- Guides a finger of a robot claw so that it stays nearly parallel as a crank moves it. Each finger has one link in front and one behind.
- Both ends turn on M3 screws, 31 mm apart.
- Load: 80 N along the link at stall, pull or push.
- With the claw shut, the edge of the moving crank comes within 4.25 mm of the lower pivot's axis. The neighbouring link's pivot is 10 mm away.
- Play at the pivots shows directly at the finger tips.
- No lubrication, indoor use.
- 20,000 a year.

A flat bar with two eyes is enough, and at 20,000 a year it is blanked from 2.5 mm 5052 strip, both holes in the same tool so that their pitch repeats.

The eyes are 8 mm across. That leaves 0.25 mm to the crank when the claw is shut and 2 mm to the neighbouring link's eye. An M3 screw measures 2.87 to 2.98 mm over its thread, so holes of 3.1 mm keep the play to between 0.12 and 0.23 mm.

Between the eyes the bar narrows to 3 mm: 80 N on 3 × 2.5 mm is 11 MPa. Pushing is no danger either: a bar so short yields, near 1,460 N, before it buckles. Radii of 1.25 mm blend the bar into the eyes, so that the punch has no sharp inner corners. The link is the same both ways up and end for end, and can't be fitted wrongly.

The part in OpenSCAD (millimetres):

```openscad
// Claw link.

$fn = 96;

M3_CLOSE = 3.1;  // a hole in which the screw is a pivot or locates a part
CLAW_T = 2.5;
CRANK_L = 31;
LINK_EYE = 8;
LINK_W = 3;

eps = 0.01;

module outline() {
    fillet_r = CLAW_T / 2;
    offset(r = -fillet_r) offset(delta = fillet_r) {
        translate([0, -LINK_W / 2]) square([CRANK_L, LINK_W]);
        for (x = [0, CRANK_L])
            translate([x, 0]) circle(d = LINK_EYE);
    }
}

module link() {
    difference() {
        linear_extrude(height = CLAW_T) outline();
        for (x = [0, CRANK_L])
            translate([x, 0, -eps]) cylinder(d = M3_CLOSE, h = CLAW_T + 2 * eps);
    }
}

link();
```
